Two flanged pins carry the elbow of a heavy robot, one from each side, in opposed taper roller bearings. How far each pin goes in sets the bearings' preload. Fill the gap between the pin's flange and the fork's machined face.

From the pin's axis:
- shank 90 mm across, flange 148, fork face 154;
- eight M10 screws through the flange on a 124 circle, the first at 22.5°, each tightened to about 50 kN;
- two M8 jack threads through the flange on the same circle, at 0° and 180°, which push the pin out when the preload is corrected.

The gap is measured at each assembly and comes out near 1 mm. It must not change afterwards. 600 a year, fitted by hand.

The gap differs from robot to robot, so the piece has to come in graded thicknesses rather than be machined to fit. It is a flat ring, laser-cut from DC01 sheet and ground on both faces: 1 mm nominal, and kept on the shelf in steps of 0.05. Sheet as rolled varies by about a whole step, and cutting leaves burrs, so the blanks are cut from 1.5 mm sheet, and each ring is ground to its grade, measured and marked.

It covers the whole flange, 148 outside. Eight screws press with 400 kN on about 9,900 mm², or 40 MPa. Steel holds its thickness under that; a plastic shim would creep and the preload would fade.

The bore is 91, half a millimetre clear of the shank all round, so the ring drops on without touching the ground surface. Eight 11 mm holes pass the screws. There are none at 0° and 180°: the jack screws push on the shim there and don't mark the fork's machined face.

CAD program (build123d, mm):

```python
"""Elbow shim."""

import math
from build123d import *

def polar(r, angle, centre=(0, 0)):
    return (centre[0] + r * math.cos(math.radians(angle)), centre[1] + r * math.sin(math.radians(angle)))


def ring(r, count, start=0, centre=(0, 0)):
    return [polar(r, start + 360 * k / count, centre) for k in range(count)]


METRIC = {3: (0.5, 3.4, 5.5, 2.5), 4: (0.7, 4.5, 7, 3), 5: (0.8, 5.5, 8.5, 4), 6: (1, 6.6, 10, 5), 8: (1.25, 9, 13, 6), 10: (1.5, 11, 16, 8),
          12: (1.75, 13.5, 18, 10), 16: (2, 17.5, 24, 14), 20: (2.5, 22, 30, 17), 24: (3, 26, 36, 19)}
SHIM = 1  # nominal, under the flange of each pin; chosen at assembly to preload the taper roller bearings
ELBOW_SEAL = (90, 125, 12)
ELBOW_PIN_SCREWS = ring(62, 8, 22.5)
outside = 148
bore = ELBOW_SEAL[0]
spots = ELBOW_PIN_SCREWS
m = 10

with BuildPart() as plate:
    with BuildSketch():
        Circle(outside / 2)
        Circle(bore / 2 + 0.5, mode=Mode.SUBTRACT)
        with Locations(spots):
            Circle(METRIC[m][1] / 2, mode=Mode.SUBTRACT)
    extrude(amount=SHIM)

result = plate.part
```
